Each landing leg of a drone swings through 65° on one pin. The pin passes through two aluminium lugs with reamed 6 mm holes. The lugs are 6.5 mm thick at the pin, 27.4 mm apart inside and 40.4 mm over their outer faces. Between them the leg turns on two lined bushes with a 6 mm bore, each 8 mm long, with centres 19 mm apart. A 3 g landing loads the pin with 1.3 kN across its axis, shared by the bushes. A dealer must be able to take the pin out with hand tools. It works outdoors without grease. Two pins an aircraft make 200 a year.

Bending settles the material. Each bush passes on 650 N, 7.5 mm from the middle of its lug, which gives about 4,900 N mm. Over the 20.9 mm³ of a 6 mm pin that is about 235 MPa, where mild steel would start to yield. Quenched and tempered 42CrMo4 has a wide margin. It is turned from bar and zinc plated against rain.

The shank is 5.97 mm, so it slides into the reamed holes and runs freely in the bushes. An 8 mm head, 1.5 mm high, stops it at one lug. At the other end a groove takes a standard retaining clip, which comes off with pliers. The groove starts 40.7 mm from the head and leaves at least 0.3 mm of end play, so the clip never squeezes the lugs. It is 4 mm in diameter, but lies outside the lugs, where the pin no longer bends. A chamfer leads the pin in.

CAD program (FreeCAD, mm):

```python
"""Hinge pin."""

import FreeCAD as App
import Part
from FreeCAD import Vector

LUG_T = 8
LUG_RECESS = 1.5
HINGE_D = 6
PIN_PLAY = 0.03
PIN_HEAD = (2, 1.5)
KNUCKLE_W = 25
LUG_GAP = KNUCKLE_W + 2.4
PIN_GRIP = LUG_GAP + 2 * (LUG_T - LUG_RECESS)
CLIPS = {4: (9, 0.7, 0.8), 8: (16, 1, 1.1)}  # DIN 6799, by the groove's diameter: outside, thickness, width of the groove
CLIP_GROOVE = 4
CLIP_PLAY = 0.3
CLIP_SLOT = CLIPS[CLIP_GROOVE][2]
d = HINGE_D
grip = PIN_GRIP

shank, head, groove = (d - PIN_PLAY) / 2, (d + PIN_HEAD[0]) / 2, -grip - CLIP_PLAY
points = [(0, PIN_HEAD[1]), (head, PIN_HEAD[1]), (head, 0), (shank, 0), (shank, groove), (CLIP_GROOVE / 2, groove), (CLIP_GROOVE / 2, groove - CLIP_SLOT),
          (shank, groove - CLIP_SLOT), (shank, groove - 2), (shank - 0.5, groove - 2.5), (0, groove - 2.5)]
profile = Part.Face(Part.makePolygon([Vector(x, 0, z) for x, z in points + points[:1]]))
pin = profile.revolve(Vector(0, 0, 0), Vector(0, 0, 1), 360)

result = pin
Part.show(result)
```
